One piece for two jobs in a label feeder, please. Three guide the paper liner and are held at one end only, so that the web can be slipped on sideways. A fourth, held at both ends, is the pivot for a small sprung yoke.

The feeder's two side plates stand 144 mm apart and take M4 screws from outside, which reach 9 mm into the space between them. The liner is up to 105 mm wide, with its near edge 28 mm from the plate that holds the rod. It can load a rod with 30 N at mid-width. Yoke and bought guide collars have bores for a 10 mm shaft. Paper dust and adhesive traces are normal. 1,920 a year.

The collars and yoke set the diameter at 10 mm, so I check that it is stiff enough as a cantilever. 30 N acting 80 mm out bends it by Fa³/3EI, about 0.06 mm, at 25 MPa beside the tapped hole. The liner will not wander for that.

I use ground 303 stainless bar. Its surface is already smooth enough for paper to slide on, adhesive wipes off it, and it cuts freely. So only the ends are worked: faced to 144 mm, chamfered by 0.5 mm, and tapped M4, 11 mm deep, which leaves 2 mm beyond the screw.

The faced end has to hold the free rod square to its plate. Its ring-shaped seat is 9 mm outside and 4.5 mm inside. With about 3 kN in the screw it starts to open at 3,000 × 1.4 mm = 4.2 N·m; the web applies 2.4 N·m. Threads at both ends let the same rod serve as the pivot.

The part in FreeCAD (millimetres):

```python
"""Feeder rod."""

import FreeCAD as App
import Part
from FreeCAD import Vector

UP = Vector(0, 0, 1)
DOWN = Vector(0, 0, -1)
ORIGIN = Vector(0, 0, 0)


def inset(limits, by):
    return limits[0] + by, limits[1] - by


PITCH = {3: 0.5, 4: 0.7, 5: 0.8, 6: 1, 8: 1.25, 10: 1.5, 12: 1.75, 16: 2}
LEAD_IN = 0.5
FEEDER_T = 12
FEEDER_W = 168
ROD_D = 10


def drill(shape, points, way, d, depth):
    """Holes into the face that looks that way."""
    return shape.cut([Part.makeCylinder(d / 2, depth, p, -way) for p in points])


def tap(shape, points, way, m, depth):
    """Blind threads, drilled three pitches deeper."""
    shape = drill(shape, points, way, m, depth)
    return drill(shape, points, way, round(m - PITCH[m], 1), depth + 3 * PITCH[m])


FEEDER_INSIDE = inset((0, FEEDER_W), FEEDER_T)
ROD_L = FEEDER_INSIDE[1] - FEEDER_INSIDE[0]


def rod(d, length):
    blank = Part.makeCylinder(d / 2, length)
    rims = [e for e in blank.Edges if isinstance(e.Curve, Part.Circle)]
    return blank.makeChamfer(LEAD_IN, rims)


length = ROD_L

part = rod(ROD_D, length)
part = tap(part, [ORIGIN], DOWN, 4, 11)
part = tap(part, [Vector(0, 0, length)], UP, 4, 11)

result = part.removeSplitter()
Part.show(result)
```
